Until a motor is wired, its power receptacle must be kept free of dirt and its thread free of knocks. Please design the cap.

The receptacle's shell is a tube with a 34.9 mm outside thread, 1 3/8-18 UNEF-2A. Measured from its open end, the shell is free for 16 mm; farther down are screw heads. The cap is pushed on by hand at the end of assembly and pulled off by the fitter without a tool, with 15 to 40 N. It must stay on through transport and then is thrown away or kept. It sees no pressure and no heat. 10,000 a year.

The cap must stretch over the shell and let go again, so it is moulded in soft LDPE.

A wall that gripped over its full length would pull hard and vary with the shell. Here only a bead 1 mm from the mouth grips, 0.39 mm a side smaller than a thread of 34.9 mm. Elsewhere the bore clears the shell by 0.05 mm a side or more. The wall thins from about 0.9 mm at the top to 0.4 mm at the mouth, where it has to give. The pull-off force is estimated at 17 to 38 N and is to be tested.

The thread's tolerance asks for so much grip and so thin a wall. Within it the thread may be as small as 34.67 mm. There a bead 2 mm from the mouth, in a wall 0.35 mm thicker and with a grip of 0.15 mm a side, would hold by only 0.035 mm a side and let go at about 6 N, short of the 15 N. More grip alone wouldn't mend this. With 0.23 mm a side the force would run from 19 N on the smallest thread to 38 N on the largest, 34.89 mm, but the moulded bead also varies by about 0.15 mm in diameter either way, which in that wall is 12 N more or less.

So the mouth is made about half as stiff as that, by the thinner wall and the bead closer to its edge. With both tolerances the grip is 0.20 to 0.46 mm a side, which at 83 N per mm gives about 17 to 38 N. The stiffness is an estimate, so the bead's groove in the core is cut shallow at first and deepened after pull tests.

The bead is an undercut of about 0.62 mm a side in the mould. That is a stretch of 3.7 %, with which the cap still strips off a plain core.

It covers 14.6 mm of the shell and stays clear of the screw heads. The top is 1.4 mm thick and runs out to a 42 mm rim, which gives the fingers a hold.

The part in build123d (millimetres):

```python
"""Power cap."""

import math
from functools import cache
from build123d import *

POWER_SHELL_D = 34.9
POWER_CAP = (42, 16, 0.39)  # rim, height, grip a side
CAP_WALL, CAP_TOP = 0.95, 1.4
CAP_PLAY, CAP_BEAD_AT = 0.05, 1  # only a bead near the mouth grips, where the wall gives: 17 to 38 N pull a cap off


def lean(height, angle):
    return height * math.tan(math.radians(angle))


def section(points):
    """Half section about Z through (r, z); a third number rounds that corner."""
    with BuildSketch(Plane.XZ) as sketch:
        Polygon(*[p[:2] for p in points], align=None)
        for r, z, radius in (p for p in points if len(p) == 3):
            fillet(sketch.vertices().sort_by_distance((r, z, 0))[0], radius)
    return sketch.sketch


@cache
def make_cap(shell, rim, height, grip):
    """Push-on dust cap; z = 0 is the end of the shell that it grips."""
    r, mouth = shell / 2, CAP_TOP - height
    bead, clear = mouth + CAP_BEAD_AT, r + CAP_PLAY + lean(height - CAP_BEAD_AT, 0.7)
    with BuildPart() as part:
        revolve(section([(0, 0), (r + CAP_PLAY, 0), (clear, bead + 1.3), (r - grip, bead), (clear + 0.1, mouth),
                         (r + CAP_WALL - lean(height, 0.7), mouth), (r + CAP_WALL, 0), (rim / 2, 0), (rim / 2 - 0.05, CAP_TOP, 0.5), (0, CAP_TOP)]), Axis.Z)
    return part.part


result = make_cap(POWER_SHELL_D, *POWER_CAP)
```
